- Datum: the top of a core clamp's flange, 7 mm mild steel, on which this piece stands.
- Job: join a transformer's core to its cover, so that both lift out together.
- A tab 80 mm wide and 12 mm thick hangs from the cover, whose underside is 125 mm above the datum. The tab's lower end reaches down to 25 mm.
- An M16 bolt joins the two at a height of 65 mm. The core's height may be out by 3 mm either way.
- The gap between the faces is 3 mm nominal and 0 to 6 mm in practice. Shims fill it.
- The cover is lowered blind, so the tab must find its way past.
- Load: 7.4 kN upward through the tab.
- The joint also earths the core. Under oil.
- 800 a year, four in each unit.

A flat plate does the job: 80 mm wide like the tab, 100 mm high and 10 mm thick, laser-cut from S235 that welds to the clamp. Its top stays 25 mm below the cover.

The bolt passes through an upright slot, 18 mm wide and 24 mm long, which gives the 3 mm each way. The top edge on the tab's side has a 5 mm chamfer, milled after cutting, and this leads the tab past when the gap is tight.

With the widest gap, the tab pulls 5 + 6 + 6 = 17 mm off the plate's middle, so 7.4 kN makes 126 N m. Across the slot, 62 × 10 mm of steel is left. It sees 122 MPa from bending and 12 MPa from tension, even if the tab takes no share. The bolted face is masked from paint to keep the earth path bare.

The model, in CadQuery:

```python
"""Hanger. The chamfer leads the cover's tab past it.

Drawn lying down: its foot, which stands on the clamp's flange, is on y = 0, up is +Y, and the tab's side is +Z.
Sizes named _Z count from the ground, where the flange's top is at 1065.
"""

import cadquery as cq

UPPER_CLAMP_H = 120
UPPER_CLAMP_Z = 1005
CLAMP_TOP_Z = UPPER_CLAMP_Z + UPPER_CLAMP_H / 2
HANGER_W = 80
HANGER_H = 100
HANGER_T = 10
HANGER_BOLT_Z = 1130
HANGER_LEAD = 5
M16_HOLE = 18

hanger = (
    cq.Workplane("XY")
    .box(HANGER_W, HANGER_H, HANGER_T, centered=(True, False, False))
    .moveTo(0, HANGER_BOLT_Z - CLAMP_TOP_Z)
    .slot2D(6 + M16_HOLE, M16_HOLE, 90)
    .cutThruAll()
    .faces(">Y")
    .edges(">Z")
    .chamfer(HANGER_LEAD)
)

result = hanger
```
